Moving housing of a robot's wrist: it swings ±122.5° about y and carries the tool's reducer. Origin at the wrist centre, x to the tool, y left.

- Tool reducer: face at x = 176, spigot 164 x 30, 16 M8 on a 184 circle.
- Drive: a side plate against y = 122, within x 120 to 176 and z ±96, brings 5.5 kN m at peak. The joint is open.
- Right-hand support: roller bearing 75 x 16 on the y axis, y −84 to −100, with a 68 mm seal inboard.
- Three gears, 60 mm over the tips, at x = 0, 56 and 112, y −102 to −118, under a cover at y = −128. The last one's shaft runs in a 45 mm sleeve toward the middle. There, at x = 112 and y = 0, a pair of mitre gears, 43 mm over the tips, turns the drive toward the reducer.
- The fixed neck has a radius of at most 70 from y −68 to 26, and widens to 120 by y 53. Its oval stem runs to the rear, within y −60 to 64 and z ±50 as far as x −95, and y ±71 and z ±67 at x −207.
- Gauge holder, to set the tool axis's zero: on the face x = 176 at y 107, z −35, with two M5 22 mm apart.
- Payload 270 kg at x = 240. Oil inside, dust outside. 400 a year.

Reducer seat, gear case and support leg have to be one stiff, oil-tight body that swings with the load. That makes it a cored sand casting in A356, bought hardened, with its seats machined.

A drum of 205 mm takes the reducer and leaves 20 mm of wall round the spigot, which its sloping back thins to 7.5 mm at the seat's foot. From it a flat leg, some 52 mm thick, runs back on the right to the support bearing. The gears lie in a pocket 30 mm deep in that leg. A boss of 70 mm holds the sleeve and passes the neck's 70 mm radius with 7 mm to spare, and its stem with 9 mm at the end of the swing. The pocket and the reducer's seat are also where the core is held in the mould.

On the left a pad meets the side plate. Eight M12 hold 60 kN by friction at a mean 49 mm, or 3 kN m. That is less than the peak, so two 20 mm dowels, reamed together with the plate, share it.

Both oil rooms have a fill and a drain plug.

CAD program (FreeCAD, mm):

```python
"""Swing housing."""

import math
import FreeCAD as App
import Part
from FreeCAD import Vector

STOCK = 3
LEAD_IN = 0.5
PRESS = 0.03
CORD_ROOM = 2.4
PITCH = {3: 0.5, 4: 0.7, 5: 0.8, 6: 1, 8: 1.25, 10: 1.5, 12: 1.75, 16: 2, 18: 2.5, 20: 2.5, 24: 3}
POINT = math.tan(math.radians(20))


def at(way, level, u=0, v=0):
    """The placement at that level whose z points that way; (u, v) are the other two coordinates of its origin, in the order x, y, z."""
    k = "XYZ".index(way[1])
    origin = [(level, u, v), (u, level, v), (u, v, level)][k]
    normal = Vector(*[(i == k) * (1 if way[0] == "+" else -1) for i in range(3)])
    x_dir = Vector(0, 1, 0) if k == 0 else Vector(1, 0, 0)
    return App.Placement(Vector(*origin), App.Rotation(x_dir, normal.cross(x_dir), normal, "ZXY"))


def pos(x, y, z=0):
    return App.Placement(Vector(x, y, z), App.Rotation())


def turned(angle):
    return App.Placement(Vector(0, 0, 0), App.Rotation(Vector(0, 0, 1), angle))


def ring(diameter, count, first=0):
    angles = [math.radians(first + 360 * k / count) for k in range(count)]
    return [(diameter / 2 * math.cos(a), diameter / 2 * math.sin(a)) for a in angles]


def grid(us, vs):
    return [(u, v) for u in us for v in vs]


def rect(u0, u1, v0, v1):
    return [(u0, v0), (u1, v0), (u1, v1), (u0, v1)]


def both_sides(half):
    """An outline that is symmetric about its first axis."""
    return [*half, *((u, -v) for u, v in half[::-1] if v)]


def inset(corners, by):
    """The same outline with each side moved inward."""
    turn = math.copysign(1, sum(a[0] * b[1] - a[1] * b[0] for a, b in zip(corners, corners[1:] + corners[:1])))
    moved = []
    for a, b, c in zip(corners[-1:] + corners[:-1], corners, corners[1:] + corners[:1]):
        one, two = [Vector(p[1] - q[1], q[0] - p[0], 0).normalize() * turn for p, q in ((a, b), (b, c))]
        shift = (one + two) * (by / (1 + one.dot(two)))
        moved.append((b[0] + shift.x, b[1] + shift.y))
    return moved


def outline(axis, level, corners, radius=0):
    """A closed wire across an axis: a polygon, with round corners where there is a radius."""
    points = [at("+" + axis, level, *corner).Base for corner in corners]
    radii = radius if isinstance(radius, list) else [radius] * len(points)
    arcs = []
    for a, b, c, r in zip(points[-1:] + points[:-1], points, points[1:] + points[:1], radii):
        back, ahead = (a - b).normalize(), (c - b).normalize()
        half = math.acos(back.dot(ahead)) / 2
        leg, crown = r / math.tan(half), r / math.sin(half) - r
        arcs.append((b + back * leg, b + (back + ahead).normalize() * crown, b + ahead * leg))
    edges = []
    for arc, after, r in zip(arcs, arcs[1:] + arcs[:1], radii):
        if r:
            edges.append(Part.Arc(*arc).toShape())
        edges.append(Part.LineSegment(arc[2], after[0]).toShape())
    return Part.Wire(edges)


def prism(axis, start, end, corners, radius=0):
    way = at("+" + axis, end).Base - at("+" + axis, start).Base
    return Part.Face(outline(axis, start, corners, radius)).extrude(way)


def drafted(half, corners, radius, draft):
    """A pad that is widest at the parting, z = 0, and narrows toward both its ends."""
    lean = math.tan(math.radians(draft))
    return Part.makeLoft([outline("Z", level, inset(corners, abs(level) * lean), radius) for level in (-half, 0, half)], True, True)


def revolved(place, profile, radius=0):
    """A round piece from (r, z) corners; radius rounds those off the axis."""
    section = Part.Face(outline("Y", 0, profile, [radius if r > 0.01 else 0 for r, z in profile]))
    return section.revolve(Vector(0, 0, 0), Vector(0, 0, 1), 360).transformed(place.toMatrix())


def rod(place, diameter, length):
    return Part.makeCylinder(diameter / 2, length).transformed(place.toMatrix())


def gabled(place, start, end, reach):
    """The room between two faces that lie along the pull, z: each rises from reach away to a ridge in the parting, for draft."""
    axis, drawn = place.Rotation.multVec(Vector(0, 0, 1)), Vector(0, 0, 1)
    side, rise = axis.cross(drawn) * 300, reach * math.tan(math.radians(1.15))
    corners = [(start, reach), (start - rise, 0), (start, -reach), (end, -reach), (end + rise, 0), (end, reach)]
    points = [place.Base + axis * u + drawn * v - side for u, v in corners]
    return Part.Face(Part.makePolygon(points + points[:1])).extrude(side * 2)


def sink(place, size, depth):
    """A flat-bottomed hole; each hole goes down from its place, whose z points out of the metal."""
    return revolved(place, [(0, 0), (size / 2, 0), (size / 2, -depth), (0, -depth)])


def seat(place, size, depth):
    """A bore that fits."""
    r = size / 2
    return revolved(place, [(0, 0), (r + LEAD_IN, 0), (r, -LEAD_IN), (r, -depth), (0, -depth)])


def drill(place, size, depth):
    r = size / 2
    return revolved(place, [(0, 0), (r, 0), (r, -depth), (0, -depth - r * POINT)])


def stepped(place, r, depth, core, floor):
    """A hole that goes on below its finished depth at the radius of its core."""
    return revolved(place, [(0, 0), (r, 0), (r, -depth), (core, -depth), (core, floor), (0, floor - core * POINT)])


def tap(place, size, depth, pitch=0):
    """A blind tapped hole."""
    pitch = pitch or PITCH[size]
    return stepped(place, size / 2, depth, size / 2 - pitch / 2, -depth - 2 * pitch)


def ream(place, size, depth):
    return stepped(place, size / 2, depth, size / 2 - 0.1, -depth - 1)


def sealed_seat(place, spigot, length):
    """The seat of a bought unit's spigot, with room for an O-ring under it."""
    return seat(place, spigot, length + CORD_ROOM)


def oil_hole(place, depth):
    """The hole of a taper plug (DIN 906), which seals in its thread; a deep one goes on as a plain bore."""
    if depth <= 22:
        return [sink(place, 16, depth)]
    return [drill(place, 12, depth), tap(place, 16, 12, 1.5)]


GAUGE_REACH = 22
HOLDER_T = 18
HOLDER_SCREWS = grid([0], [-11, 11])


def holder_place(face, track, angle):
    """The place of a gauge holder on a face across a joint's axis, beside a round track of that diameter."""
    return face * turned(angle) * pos(track / 2 + GAUGE_REACH - HOLDER_T / 2, 0)


def holder_screws(place):
    return [tap(place * pos(*spot), 5, 12) for spot in HOLDER_SCREWS]


R5_HEIGHT = 34
R6_OUTER, R6_BOLTS, R6_SPIGOT, R6_SPIGOT_LENGTH = 205, ring(184, 16), 164, 30
WRIST_MODULE = 2
A5_CASE_FACE = 88
CHEEK_FACE = A5_CASE_FACE + R5_HEIGHT
SIDE_TEETH, CROSS_SLEEVE_D = 28, 45
SIDE_PITCH = WRIST_MODULE * SIDE_TEETH
OVAL, OVAL_RADII = both_sides([(164, 0), (162, 50), (10, 86), (-93, 62), (-95, 0)]), [60, 36, 200, 62, 60, 62, 200, 36]
COVER_SCREWS = both_sides([(144, 36), (75, 57), (0, 68), (-72, 41)])
RIGHT_COVER_FACE = -128
GEAR_FLOOR = -98
A6_CASE_FACE = 176
CHEEK_HALF = 96
CHEEK_PAD = [(123.5, 56), (150, 26), (A6_CASE_FACE + 4, 26), (A6_CASE_FACE + 4, CHEEK_FACE + 4), (123.5, CHEEK_FACE + 4)]
CHEEK_BOLTS, CHEEK_DOWELS, DOWEL_D, DOWEL_DEPTH = grid([139, 162], [-81, -12, 12, 81]), grid([149], [-57, 57]), 20, 31
SLEEVE_FLANGE_D, SLEEVE_FLANGE_AT, SLEEVE_SCREWS = 66, 88, ring(54, 4, 45)
IDLER_PILOT_D, IDLER_PILOT_LENGTH, SUPPORT_AT = 20, 5, 84
A6_GAUGE_ANGLE = -18
FLANGE_D = 200
A6_HOLDER = holder_place(at("+X", A6_CASE_FACE), FLANGE_D, A6_GAUGE_ANGLE)


def swing_skin():
    skin = prism("Y", -70, -140, OVAL, OVAL_RADII)
    skin = skin.common(gabled(at("+Y", 0), RIGHT_COVER_FACE - 2, -77, 85))
    drum = revolved(at("+X", 0), [(0, 118), (65, 118), (R6_OUTER / 2, 152), (R6_OUTER / 2, 190), (0, 190)], 3)
    skin = skin.fuse(drum.common(gabled(at("+X", 0), 127, A6_CASE_FACE + 2, 106)))
    skin = skin.fuse(revolved(at("+Y", -112, 2 * SIDE_PITCH, 0), [(0, 0), (35, 0), (35, 148), (0, 148)], 27))
    skin = skin.fuse(drafted(CHEEK_HALF, CHEEK_PAD, 4, draft=1.2))
    return skin.removeSplitter()


GEAR_CHAMBER = [(-44, -46), (146, -33), (146, 33), (-44, 46)]


def swing_openings():
    """The gear chamber and the reducer's seat; each goes on outside as a core print."""
    chamber = prism("Y", -90, -190, inset(GEAR_CHAMBER, STOCK), 29)
    return [chamber.common(gabled(at("+Y", 0), -175, GEAR_FLOOR - STOCK - 1, 46)),
            rod(at("+X", A6_CASE_FACE - R6_SPIGOT_LENGTH + 2), R6_SPIGOT - 2 * STOCK, 75)]


def swing_room():
    return [*swing_openings(), rod(at("+X", 94), 44, 58), rod(at("-Y", 0, 2 * SIDE_PITCH + 2, 0), 34, 110)]


SWING_CUTS = [
    # Cover face and gear chamber
    prism("Y", RIGHT_COVER_FACE, RIGHT_COVER_FACE - 5, rect(-100, 168, -84, 84)),
    prism("Y", RIGHT_COVER_FACE, GEAR_FLOOR, GEAR_CHAMBER, 32),
    # Support bearing and its seal
    seat(at("-Y", GEAR_FLOOR), 75 - 1.5 * PRESS, -GEAR_FLOOR - SUPPORT_AT),
    seat(at("-Y", -SUPPORT_AT), 68, 10),
    # Cross sleeve: flange, seat and screws
    sink(at("-Y", GEAR_FLOOR, 2 * SIDE_PITCH, 0), SLEEVE_FLANGE_D + 0.6, -GEAR_FLOOR - SLEEVE_FLANGE_AT),
    seat(at("-Y", -SLEEVE_FLANGE_AT, 2 * SIDE_PITCH, 0), CROSS_SLEEVE_D, 76),
    *(tap(at("-Y", -SLEEVE_FLANGE_AT, 2 * SIDE_PITCH + u, v), 4, 10) for u, v in SLEEVE_SCREWS),
    # Idler pin and its screw
    seat(at("-Y", GEAR_FLOOR, SIDE_PITCH, 0), IDLER_PILOT_D, IDLER_PILOT_LENGTH),
    tap(at("-Y", GEAR_FLOOR + IDLER_PILOT_LENGTH, SIDE_PITCH, 0), 6, 13),
    # Cover screws
    *(tap(at("-Y", RIGHT_COVER_FACE, *spot), 6, 16) for spot in COVER_SCREWS),
    # A6 reducer: face, seat, bevel chamber and case bolts
    prism("X", A6_CASE_FACE, A6_CASE_FACE + 5, rect(-105, 128, -105, 105)),
    sealed_seat(at("+X", A6_CASE_FACE), R6_SPIGOT, R6_SPIGOT_LENGTH),
    sink(at("+X", A6_CASE_FACE - R6_SPIGOT_LENGTH - 2), 50, 42),  # it leaves 8 of the boss's wall, and the core 6.5
    *(tap(at("+X", A6_CASE_FACE, *spot), 8, 18) for spot in R6_BOLTS),
    # Cheek: face, bolts and dowels
    prism("Y", CHEEK_FACE, CHEEK_FACE + 5, rect(120, 182, -100, 100)),
    *(tap(at("+Y", CHEEK_FACE, *spot), 12, 26) for spot in CHEEK_BOLTS),
    *(ream(at("+Y", CHEEK_FACE, *spot), DOWEL_D, DOWEL_DEPTH) for spot in CHEEK_DOWELS),
    *holder_screws(A6_HOLDER),
    # To fill and drain the spur gears' chamber, and that of the mitre gears and the reducer
    *(tool for way, side in (("+Z", 1), ("-Z", -1))
      for tool in (*oil_hole(at(way, side * 80.6, 37, -113), 42), *oil_hole(at(way, side * 35, 2 * SIDE_PITCH, 0), 13))),
]

housing = swing_skin()
housing = housing.cut(swing_room())
housing = housing.cut(SWING_CUTS).removeSplitter()

result = housing
Part.show(result)
```
